A leg press sled runs on round rails, and four rollers beneath the rails stop it from tipping. Design the piece that holds one of them under the sled's side tube.

Heights are measured down from that tube's underside, which is 45 mm wide.

- Roller axle: 16 mm tail with an M16 nut, crosswise, nominally 55.6 mm down. A 28 mm collar bears on one side of your part and a 30 mm washer on the other.
- The axle must adjust 2 mm upward, and drop at least 6 mm so that the roller clears the rail sideways.
- Roller centre: 60.5 mm to the side of your part's middle. Load: 1.1 kN downward.
- On two of the four, a 40 mm square tube is welded to the downhill face, centred 63 mm down. It brings 1.6 kN uphill when the sled is parked.
- Welded to the sled and coated; 2,000 a year.

A length of 75 × 45 × 2 box tube in S355 gives a 45 mm face to weld under the side tube and two parallel walls for the axle. It is sawn to 88 mm, slotted and powder coated.

The slot is 16.5 mm wide and lets the axle centre move from 53.6 to 64.6 mm down: 2 mm up for setting and 9 mm down, more than the 6 that frees a roller. It passes through both 75 mm walls, and 15 mm of tube remains below it.

The 75 mm side lies along the rails, where the parking load bends it: 1,600 × 63 / 9,578 = 11 MPa. The offset roller bends it the other way, 1,100 × 60.5 / 5,833 = 11 MPa at the slot. The walls are thin for an M16 nut, so a loose spacer tube has to go between them before it is tightened.

The model, in CadQuery:

```python
"""Hanger, drawn upside down: z = 0 is the underside of the sled's side tube, and z runs down from it."""

import cadquery as cq

SIDE, BROAD, WALL = 45, 75, 2
RAIL_TUBE = (45, 4)
HALF = SIDE / 2
SLED_N = 35.5
SLED_UNDER = SLED_N - HALF
ROLLER_WAIST = 39
ROLLER_N = (RAIL_TUBE[0] + ROLLER_WAIST) / 2
ROLLER_PLAY = 0.6
HANGER_L = 88
HANGER_SLOT = 16.5
SLOT_UP = 2
SLOT_DOWN = 9
LOWER_N = -ROLLER_N - ROLLER_PLAY
HANGER_ENDS = SLED_UNDER - LOWER_N - SLOT_UP, SLED_UNDER - LOWER_N + SLOT_DOWN

bore = (
    cq.Workplane("XY")
    .rect(BROAD - 2 * WALL, SIDE - 2 * WALL)
    .extrude(HANGER_L)
    .edges("|Z")
    .fillet(WALL)
)

slot = (
    cq.Workplane("XZ", origin=(0, 0, sum(HANGER_ENDS) / 2))
    .slot2D(SLOT_UP + SLOT_DOWN + HANGER_SLOT, HANGER_SLOT, 90)
    .extrude(SIDE, both=True)
)

result = (
    cq.Workplane("XY")
    .rect(BROAD, SIDE)
    .extrude(HANGER_L)
    .edges("|Z")
    .fillet(2 * WALL)
    .cut(bore)
    .cut(slot)
)
```
